On an alternator's shaft, the cooling fan has to stand 13.5 mm in front of the front ball bearing. Design the piece that keeps it there, for 20,000 machines a year.

It slides over a shaft of 14.96 mm and turns with it. At the back it bears on the bearing's inner ring, which is 21.4 mm across; the bearing's seal starts just outside that and must not be touched. For the first 4.5 mm it passes through a 29 mm opening in the fixed housing. At the front it meets the fan's flat steel plate.

Fan and pulley hub follow, and an M14 nut clamps the whole row at 40 N m. That is about 40 / (0.2 × 0.014) = 14 kN, all of which passes through this piece. The key that drives fan and pulley ends before it.

The piece only carries pressure from one flat face to another, so a plain ring is enough. It is bored and parted from tube of free-cutting steel, which wastes little metal and turns fast, then faced so that both ends are square and don't bend the shaft when the nut is tightened.

The length of 13.5 mm sets the fan's place. The bore is 15.1 mm, loose enough to slide over the 14.96 mm shaft by hand.

Outside it is 20 mm. Its edge thus stays 0.7 mm inside that of the bearing's inner ring, off the seal, and 4.5 mm clear of the housing's opening.

With edges chamfered by 0.2 mm, each end has a flat ring from 15.5 to 19.6 mm, or 113 mm². Over all of that the 14 kN make about 125 MPa, and a little more at the fan, whose keyway takes some of the contact. The most is at the bearing: its inner ring has a rounded corner of 0.6 to 1 mm at the bore, so contact starts only at 16.2 to 17 mm, and the 96 to 75 mm² that are left carry about 150 to 190 MPa. This steel bears that without yielding.

The part in CadQuery (millimetres):

```python
"""Fan spacer."""

import cadquery as cq

FRONT_BEARING, FRONT_BEARING_Z = (15, 35, 11, 21.4), 31  # 6202, located
FRONT_BEARING_END = FRONT_BEARING_Z + FRONT_BEARING[2]
FAN_Z = 55.5
SPACER_D = 20
SPACER_BORE = FRONT_BEARING[0] + 0.1


def ring(bore, outside, length, edge=0):
    part = cq.Workplane("XY").circle(outside / 2).circle(bore / 2).extrude(length)
    if edge:
        part = part.edges("%CIRCLE").chamfer(edge)
    return part


FAN_SPACER = (SPACER_BORE, SPACER_D, FAN_Z - FRONT_BEARING_END, 0.2)

result = ring(*FAN_SPACER)
```
